Design the blind end of a pneumatic gripper's housing. Two air galleries arrive here, and each must feed the piston on the opposite side, because the two jaws move opposite ways. No hose may attach at this end.

From the housing's end face, with y from its middle and z from its base:
- galleries at (±9.5, 4.5), 7 bar, each with an O-ring recessed in the housing's end face, 7.3 mm across;
- piston axes at (±9.5, 22), foot 15.97 mm, length 22, tips 20.5 mm inside; each foot has an M3 thread and an air hole, 4 mm either side of its axis, at any angle, and an O-ring recessed around the air hole;
- M3 threads in the housing at (±20, 4.5) and (±21.55, 31); 8 mm locating bore, 3 deep, at z 6.25;
- channel 38 wide, with jaw tops at z 31.43 that must be held down against 370 N; jaw ends stand 0 to 12 mm from the end face, their upright plates at least 14.9 mm;
- host faces at z 0 and y ±24.5, not to be touched; 15 mm of room outward.

Yearly need: 600.

Swapping two air feeds inside one plate is the problem here. I turn the pistons differently: one has its air hole uppermost, the other has it towards the middle. All risers and cross drillings then lie in one plane, 5 mm behind the inner face.

One gallery rises to a cross drilling at z 9.5, crosses, and rises again to the far piston. The other rises between that piston's air hole and its screw to z 26, then crosses back. The wall between that riser and the screw's counterbore is only 0.7 mm. The 3 mm cross drillings enter from one edge, so they share a set-up. Five pressed balls close all the mouths.

The cover is milled from 7075-T6 and hard anodised, 10 mm thick. Its roof, 14.5 mm long and 4.5 mm thick, keeps 2.5 mm of each jaw covered at full travel and sees 77 MPa under 370 N. A pilot and the roof's sides locate it.

The model, in CadQuery:

```python
"""End cover. Two cross drillings take each gallery's air to the piston on the other side."""

import cadquery as cq
from math import copysign, radians, tan

WIDTH = 49
HEIGHT = 36
WALL = 5.5
CHANNEL = WIDTH - 2 * WALL
COVER_THICK = 10
COVER_RELIEF = 0.2  # the covers stand back from the base and the sides, so that only the body bears on the host
COVER_WIDTH = WIDTH - 2 * COVER_RELIEF
ROOF_LENGTH = 14.5  # longer than the stroke, so that both ends of a jaw stay under a roof
CORNER = 0.5  # chamfer of the long edges
EDGE = 0.3  # chamfer of the end faces, the roof, the pilot and the piston seats
MOUTH = 0.2  # chamfer of holes and slots
AXIS_Y = CHANNEL / 4
AXIS_Z = 22  # height of the piston axes
SLIDE = CHANNEL / 2  # the square that each jaw runs in
FLOOR_Z = AXIS_Z - SLIDE / 2
ROOF_Z = FLOOR_Z + SLIDE  # the roofs hold the jaws down, and take the fingers' pull and tipping moment
PILOT_SEAT_D = 8
PILOT_Z = FLOOR_Z / 2
PILOT_D, PILOT_LENGTH = PILOT_SEAT_D - 0.05, 2.5  # anodising leaves 0.02 of play
ROOF_WIDTH = CHANNEL - 0.09  # anodising leaves 0.03 of play
DRILL_POINT = 118
PORT_Z = 4.5  # height of the galleries and the lower screws
HEAD_D = 5.5
SCREW_HOLE, COUNTERBORE, COUNTERBORE_DEPTH = 3.4, 6.5, 3.2
LOW_SCREWS = [(side * 20, PORT_Z) for side in (-1, 1)]
HIGH_SCREWS = [(side * (COVER_WIDTH - HEAD_D) / 2, 31) for side in (-1, 1)]  # their heads lie flush with the cover's sides
HOLE_OFFSET = 4  # of the screw, and of the air hole opposite it
SEAT_D, SEAT_DEPTH = 16, 1.5  # H7, left bare: it centres the piston, and the screw clocks it
END_PISTONS = [(-AXIS_Y, (0, -1)), (AXIS_Y, (1, 0))]
GALLERIES = [(side * AXIS_Y, PORT_Z) for side in (-1, 1)]
AIR_D, CROSS_D = 2.5, 3
FEED_PAST = 0.6  # a feed's full size ends this far behind its riser's axis
CROSS_X, CROSS_LOW_Z = 5, 9.5
CROSS_HIGH_Z = AXIS_Z + HOLE_OFFSET
CROSS_SHORT = 0.5  # a cross drilling's full size ends inside its riser, this far before the axis
RISER_BALL, RISER_SEAT_DEPTH = 3, 2.4
CROSS_BALL, CROSS_SEAT_DEPTH = 3.5, 2.9
BALL_PRESS = 0.03  # each plug seals on this interference, and is wetted with anaerobic sealant
END_RISERS = [(-AXIS_Y, CROSS_LOW_Z), (AXIS_Y - HOLE_OFFSET, AXIS_Z), (AXIS_Y, CROSS_HIGH_Z)]
CROSSINGS = [(AXIS_Y - HOLE_OFFSET, CROSS_LOW_Z), (AXIS_Y, CROSS_HIGH_Z)]  # y of the riser it meets, and z


def point_length(d):
    """How far a drill's point runs ahead of its full diameter."""
    return d / 2 / tan(radians(DRILL_POINT / 2))


def screw_holes(pistons):
    return [(y + HOLE_OFFSET * dy, AXIS_Z + HOLE_OFFSET * dz) for y, (dy, dz) in pistons]


def air_holes(pistons):
    return [(y - HOLE_OFFSET * dy, AXIS_Z - HOLE_OFFSET * dz) for y, (dy, dz) in pistons]


def facing(point, way):
    """A work plane on a face, looking out of it."""
    return cq.Workplane(cq.Plane(origin=point, normal=way))


def stepped_hole(face, *steps, mouth=0.0, point=True):
    """A hole under the work plane in steps of (diameter, depth), with a chamfered mouth and a drill's point."""
    depth = mouth
    outline = [(0, 0), (steps[0][0] / 2 + mouth, 0)]
    for number, (d, end) in enumerate(steps):
        if number or mouth:
            outline.append((d / 2, depth))
        outline.append((d / 2, end))
        depth = end
    outline.append((0, depth + point * point_length(steps[-1][0])))
    return (
        face.transformed(rotate=(90, 0, 0))
        .polyline([(r, -z) for r, z in outline])
        .close()
        .revolve(360, (0, 0, 0), (0, 1, 0))
    )


def cover_blank(pistons, riser_x, risers):
    """The cover without its cross drillings: the inner face lies at x = 0 and the roof points to -X."""
    cover = (
        cq.Workplane("YZ")
        .center(0, (COVER_RELIEF + HEIGHT) / 2)
        .rect(COVER_WIDTH, HEIGHT - COVER_RELIEF)
        .extrude(COVER_THICK)
        .edges("|X")
        .chamfer(CORNER)
        .edges(">X or (<X and (not >Z))")
        .chamfer(EDGE)
    )

    # Roof
    roof = (
        cq.Workplane("YZ")
        .center(0, (ROOF_Z + HEIGHT) / 2)
        .rect(ROOF_WIDTH, HEIGHT - ROOF_Z)
        .extrude(-ROOF_LENGTH)
        .edges("|X")
        .chamfer(EDGE)
        .faces("<X")
        .edges()
        .chamfer(EDGE)
    )

    # Pilot
    pilot = (
        cq.Workplane("YZ")
        .center(0, PILOT_Z)
        .circle(PILOT_D / 2)
        .extrude(-PILOT_LENGTH)
        .faces("<X")
        .edges()
        .chamfer(EDGE)
    )
    cover = cover.union(roof).union(pilot)

    # The upper screws sit in notches that open to the sides, with chamfered rims and lips
    outside = cq.Workplane("YZ", origin=(COVER_THICK, 0, 0))
    for y, z in HIGH_SCREWS:
        notch = outside.center(copysign(COVER_WIDTH / 2, y), z)
        slot = notch.slot2D(HEAD_D + COUNTERBORE, COUNTERBORE).extrude(-COUNTERBORE_DEPTH)
        lips = notch.rarray(1, COUNTERBORE, 1, 2).polygon(4, 2 * EDGE).extrude(-COUNTERBORE_DEPTH)
        rim = (
            notch.workplane(offset=-MOUTH)
            .slot2D(HEAD_D + COUNTERBORE, COUNTERBORE)
            .extrude(MOUTH, taper=-45)
        )
        cover = cover.cut(slot).cut(lips).cut(rim)
        face = facing((COVER_THICK, y, z), (1, 0, 0))
        cover = cover.cut(stepped_hole(face, (SCREW_HOLE, COVER_THICK), point=False))
    for y, z in LOW_SCREWS + screw_holes(pistons):
        face = facing((COVER_THICK, y, z), (1, 0, 0))
        cover = cover.cut(
            stepped_hole(face, (COUNTERBORE, COUNTERBORE_DEPTH), (SCREW_HOLE, COVER_THICK), mouth=MOUTH, point=False)
        )

    # Piston seats, the feeds to the galleries and the piston feet, and the risers between them
    for y, _ in pistons:
        face = facing((0, y, AXIS_Z), (-1, 0, 0))
        cover = cover.cut(stepped_hole(face, (SEAT_D, SEAT_DEPTH), mouth=EDGE, point=False))
    for y, z in GALLERIES + air_holes(pistons):
        face = facing((0, y, z), (-1, 0, 0))
        cover = cover.cut(stepped_hole(face, (AIR_D, riser_x + FEED_PAST)))
    for y, top in risers:
        face = facing((riser_x, y, COVER_RELIEF), (0, 0, -1))
        cover = cover.cut(
            stepped_hole(face, (RISER_BALL - BALL_PRESS, RISER_SEAT_DEPTH), (AIR_D, top - COVER_RELIEF), mouth=MOUTH)
        )
    return cover


cover = cover_blank(END_PISTONS, CROSS_X, END_RISERS)
for y, z in CROSSINGS:
    face = facing((CROSS_X, -COVER_WIDTH / 2, z), (0, -1, 0))
    cover = cover.cut(
        stepped_hole(
            face,
            (CROSS_BALL - BALL_PRESS, CROSS_SEAT_DEPTH),
            (CROSS_D, COVER_WIDTH / 2 + y - CROSS_SHORT),
            mouth=MOUTH,
        )
    )

result = cover
```
